Please design the seal for the flanged joints of a pool robot's debris canister. Each canister has two such joints, so we need 10,000 seals a year.

The flanges are flat plastic mouldings, held 2 mm apart by fixed stops. One of them has a low rib that the seal goes round. The rib's outside measures 220.0 × 174.4 mm, with corners of about 2.3 mm radius. Outside the rib the stops leave 3.2 mm of clear width at the sides.

The water pressure across the joint is about 3 kPa in normal use. The clips that close it are worked by finger, so the seal must yield easily. It is opened every day, stays in chlorinated water, and mustn't drop off when the canister is taken apart.

Finger clips can't squeeze solid rubber round a joint nearly 800 mm long, so I use soft closed-cell foam. It needs little force and doesn't soak up water.

The sheet is 3 mm thick. Between flanges 2 mm apart it is squeezed by a third, which takes up some warp in the mouldings. The band is 3 mm wide, just inside the 3.2 mm that the stops leave.

The opening is 213.4 × 169.2 mm, 3% smaller than the rib each way. The seal is stretched on and grips the rib, which holds it to the flange when the canister is opened. Soft foam of this size is cut to about ±1 mm at best. An opening only 0.6 mm smaller than the rib, a stretch of 0.3%, would therefore leave some seals loose, and they would drop off. This one is 6.6 mm smaller in width and 5.2 mm in height, so even when cut 1 mm too large it is still stretched by over 2%.

A flat frame of one thickness is cut from sheet on a steel-rule die. It comes out in one piece, without a joint that could leak.

CAD program (CadQuery, mm):

```python
"""Seam gasket."""

import cadquery as cq

SEAM_GASKET = (109.7, 51.9, 227.1, 5)  # its outside as cut; the opening is 3% smaller than the rib that it is stretched round
SEAM_FOAM = 3

half, bottom, top, r = SEAM_GASKET
thickness = SEAM_FOAM
middle = (0, (bottom + top) / 2)

opening = (
    cq.Workplane("XY")
    .center(*middle)
    .rect(2 * (half - SEAM_FOAM), top - bottom - 2 * SEAM_FOAM)
    .extrude(thickness)
    .edges("|Z")
    .fillet(r - SEAM_FOAM)
)

frame = (
    cq.Workplane("XY")
    .center(*middle)
    .rect(2 * half, top - bottom)
    .extrude(thickness)
    .edges("|Z")
    .fillet(r)
    .cut(opening)
)

result = frame
```
